The rotating top of an inspection machine has a fixed hood over its adjusting gear. This part is the hood's upper side wall.

- Above it lies a round lid, 336 mm across. The lid's underside is 179 mm over the datum, which is the top of a flat ring below.
- That ring is 400 mm outside and 316 mm inside, and must be carried by the wall. With the skirt under it, it weighs 3.4 kg.
- Three pillars carry the lid itself. They are 20 mm thick and stand 110 mm from the axis.
- The outside should be flush with the lid, and no liquid may seep in at the joints.
- It is wiped with water and detergent.
- The workshop needs 20 a year and has no budget for forming tools.

The pillars carry the lid, so the wall only hangs a 3.4 kg ring and skirt: 33 N over 2,100 mm² of section, next to nothing. Ease of rolling and welding sets the thickness, not strength.

A strip of 2 mm 304 stainless is laser-cut, rolled to 336 mm outside diameter and closed with one welded seam. Spinning or drawing would avoid the seam but needs a tool, which 20 a year don't repay.

At 179 mm high, the wall fills the space between ring and lid exactly, so both edges can be welded all round and nothing seeps in. It stands on the ring 8 mm outside the ring's inner edge. The pillars' outer sides are at 120 mm radius and the wall's inner face at 166, so 46 mm stay free. It has no holes or flanges.

The model, in build123d:

```python
"""Drum shell."""

from build123d import *

SKIN = 2
DRUM_R = 168
DRUM_TOP = 1365
DRUM_LID_T = 6
SKIRT_Z = (1045, 1180)
CUT = Mode.SUBTRACT
DRUM_LID_Z = DRUM_TOP - DRUM_LID_T


def boss(d, z0, z1, place=Location(), mode=Mode.ADD):
    with Locations(place * Pos(0, 0, (z0 + z1) / 2)):
        Cylinder(d / 2, abs(z1 - z0), mode=mode)


def bore(d, z0, z1, place=Location()):
    boss(d, z0, z1, place, CUT)


radius = DRUM_R
high = DRUM_LID_Z - SKIRT_Z[1]

with BuildPart() as piece:
    boss(2 * radius, 0, high)
    bore(2 * (radius - SKIN), 0, high)

result = piece.part
```
